Twenty-four of these, 12,000 a year, pass through the 18 mm lid of a vacuum tank at 20 mm spacing and hold the removable sample fittings. Taking the lid's top face as zero, each sits in a 6.2 mm hole over an O-ring in a recess 10 mm across and 1.2 deep, and is held by an M6 nut, 7 mm high, that bears at -10 mm inside a channel; on top it takes a male Luer cone (ISO 80369-7) seated 6.3 mm deep, with a 2 mm needle passing right through, and below the lid's underside it must offer a male Luer cone for customers' own tips. It must seal at 68 kPa, meet solvent vapour, and survive a side knock of 14 N at 50 mm above the lid.

The knock settles the material. It bends the shank with 14 x 50 = 700 N mm, and an M6 thread with a 2.4 mm bore has a section modulus of about 10 mm³, so it could see up to 70 MPa. PP yields near 30; 316 stainless carries it easily and stands the vapour.

The port is turned from 13 mm hexagon bar. The hexagon covers the 10 mm O-ring recess, gives a spanner hold and leaves 5 mm between neighbours' corners.

Above it, a 9.5 mm boss brings the top to 8.5 mm, which keeps the 8 mm deep Luer socket wholly above the lid, out of the thin shank. The lower 10 mm of shank is threaded and ends level with the lid's underside. Below that a 9 mm Luer cone takes other tips. The 2.4 mm bore, drilled from both ends, lets the needle slip through.

CAD program (build123d, mm):

```python
"""Port."""

from math import radians, tan
from build123d import *

BREAK = 0.5  # chamfer of turned pieces
LUER_TAPER = 0.06
LUER_TIP = 3.97
LUER_MOUTH = 4.3
LID_T = 18
PORT_AF, PORT_HEX, PORT_BOSS_D, PORT_H, PORT_STUB = 13, 4, 9.5, 8.5, 9
PORT_D = 6
PORT_BORE = 2.4
PORT_SOCKET = 8
HEX_SLOPE = 2 * tan(radians(60))
CUT = Mode.SUBTRACT


def rod(d, z0, z1, mode=Mode.ADD):
    """A cylinder on the z axis of the piece being built."""
    with Locations((0, 0, (z0 + z1) / 2)):
        Cylinder(d / 2, abs(z1 - z0), mode=mode)


def taper(d0, z0, z1, slope, mode=Mode.ADD):
    """A cone of diameter d0 at z0 that grows by slope a mm toward z1."""
    ends = [d0 / 2, (d0 + slope * abs(z1 - z0)) / 2]
    with Locations((0, 0, (z0 + z1) / 2)):
        Cone(*(ends if z1 > z0 else ends[::-1]), abs(z1 - z0), mode=mode)


def ends(part, which):
    """The edges at the lowest (0) or highest (-1) end."""
    return part.edges().group_by(Axis.Z)[which]


def six_sides(af):
    with BuildSketch() as outline:
        RegularPolygon(af / 2, 6, major_radius=False)
    return outline.sketch


def hexagon(af, height):
    """Hexagon bar with its upper corners turned off at 30 degrees."""
    with BuildPart() as bar:
        extrude(six_sides(af), height)
        taper(af - BREAK, height, 0, HEX_SLOPE, Mode.INTERSECT)
    return bar.part


with BuildPart() as port:
    add(hexagon(PORT_AF, PORT_HEX))
    rod(PORT_BOSS_D, PORT_HEX, PORT_H)
    rod(PORT_D, 0, -LID_T)
    chamfer(ends(port, 0) + ends(port, -1), BREAK)
    taper(LUER_TIP, -LID_T - PORT_STUB, -LID_T, LUER_TAPER)  # Luer male
    taper(LUER_MOUTH, PORT_H, PORT_H - PORT_SOCKET, -LUER_TAPER, CUT)  # Luer female
    rod(PORT_BORE, PORT_H, -LID_T - PORT_STUB, CUT)

result = port.part
```
